- Holds a radar bracket under a drone's cross brace, so that the radars keep their aim after hard landings.
- Datum: the brace's axis (x), z up.
- Brace: aluminium tube, 19.05 mm.
- Above it lies a separate clamp half, which ends at z = 0.8. Its peg sits in a hole in the top of the brace, so that the clamp cannot turn on the tube. Four M3 screws come down through it at x ±18, y ±15.
- The bracket's floor, 1.9 mm sheet, has its upper face at z = -23, with holes for the same screws. Its cheeks stand at x ±35.
- The screws are tightened from above into a radar or nuts below the floor.
- Up to 205 g of radars hang here: 6 N at three times their weight.
- Spray, mud, sun. 6,000 a year.

The load is small; holding the angle is the task. Against turning on the brace, the upper half's peg backs up the screws' friction, which a longer grip would not raise. Against rocking, and to spread the pressure on the nylon, the seat grips a long stretch of tube: a half-round trough 46 mm long, with a 2.6 mm wall. Its edge stops at z = -0.8, which leaves 1.6 mm to the upper half, and the screws squeeze the tube.

The floor lies 23 mm below the axis. Four posts, 9 mm across, bridge the distance from a 3.5 mm flange and stand on the sheet right at the screws. Tightening therefore presses on solid columns and cannot bend the floor. A full block would do the same with far more material, and sink marks.

Trough, posts and 3.4 mm holes can all be drawn along z, so glass-filled nylon moulds it without slides.

The part in CadQuery (millimetres):

```python
"""Radar seat."""

import cadquery as cq

DRAFT = 1.0
FINE_DRAFT = 0.6
GEAR_D = 19.05
SLIT = 1.6
BRACKET_DROP = 23
SADDLE_SCREWS, SADDLE_FLANGE = [(x, y) for x in (-18, 18) for y in (-15, 15)], 3.5


def brace_clamp(side, boss):
    """One half of the clamp that holds a radar bracket on its brace; the screws' bosses end this far from the brace's axis."""
    face, r = cq.Workplane("XY", origin=(0, 0, side * SLIT / 2)), GEAR_D / 2 + 2.6
    flange = (
        face.sketch().rect(47, 40).vertices().fillet(5).finalize()
        .extrude(side * SADDLE_FLANGE, taper=3)
    )
    envelope = face.rect(46, 60).extrude(side * 20, taper=DRAFT)
    bosses = (
        face.pushPoints(SADDLE_SCREWS).circle(9 / 2)
        .extrude(side * (boss - SLIT / 2), taper=FINE_DRAFT)
    )
    bore = cq.Workplane("YZ", origin=(-25, 0, 0)).circle(GEAR_D / 2).extrude(50)
    screw_holes = (
        cq.Workplane("XY", origin=(0, 0, side * boss))
        .pushPoints(SADDLE_SCREWS).circle(3.4 / 2)
        .extrude(-side * boss, taper=-FINE_DRAFT)
    )
    return (
        cq.Workplane("YZ", origin=(-23, 0, 0)).circle(r).extrude(46)
        .union(flange)
        .intersect(envelope)
        .union(bosses)
        .cut(bore)
        .cut(screw_holes)
    )


def make_radar_seat():
    """Stands on four posts on the bracket's floor."""
    return brace_clamp(-1, BRACKET_DROP)


result = make_radar_seat()
```
